The chamber side of our laboratory refrigerator's door needs a facing. It sees +2 to +14 °C, condensation, 70% ethanol and rinse water. Rigid foam rises behind it and bonds to it.

A plastic frame surrounds it. Measured from the edge of the cabinet's opening, 533 × 1,544 mm, the frame has an inner wall 6.5 mm inside that edge all round. From this wall a lip reaches over the facing, with two ribs that press on its chamber side: one from 14 to 16 mm inside the edge, the other from 22.5 to 24.5 mm. Both must land on the facing, or foam will escape into the chamber.

No load acts on it beyond the wiping hand. The door's weight counts against tipping, so every kilogram matters. One per refrigerator, 2,000 a year.

Nothing here asks for a shape, so the facing is a flat sheet, laser cut and without bends. Type 304 stainless stands up to ethanol, water and condensation with no coating that could be scratched in cleaning.

It measures 507 × 1,518 mm, which puts its edge 13 mm inside the opening's edge. That is 1 mm past the outer rib, so both ribs land on metal all round. It also leaves 6.5 mm to the frame's wall, so a strip set slightly out of place does not catch the sheet. The frame's lip hides the cut edge.

The sheet is 0.6 mm thick. Foam supports it over its whole area, so it has no span to bridge. A 1 mm sheet would add 507 × 1,518 × 0.4 mm³ of steel, or 2.4 kg, to the door.

The part in build123d (millimetres):

```python
"""Door panel, placed as in the shut door.

x = 0 is the middle of the cabinet's opening, y = 0 the panel's chamber side with the foam toward -y,
and z = 0 the ground under the refrigerator. The opening's edges lie at x = -266.5 and 266.5, z = 228 and 1772.
"""

from build123d import *

BASE, ROOF = 145, 1855
SHEET = 0.6
OPEN_W = 533
OPEN_H = 1544
IX = OPEN_W / 2
MID = (BASE + ROOF) / 2
FLOOR, CEILING = MID - OPEN_H / 2, MID + OPEN_H / 2
PANEL_INSET = 13


def block(x0, x1, y0, y1, z0, z1, mode=Mode.ADD):
    with Locations((x0, y0, z0)):
        Box(x1 - x0, y1 - y0, z1 - z0, align=Align.MIN, mode=mode)


with BuildPart() as p:
    block(PANEL_INSET - IX, IX - PANEL_INSET, -SHEET, 0, FLOOR + PANEL_INSET, CEILING - PANEL_INSET)

result = p.part
```
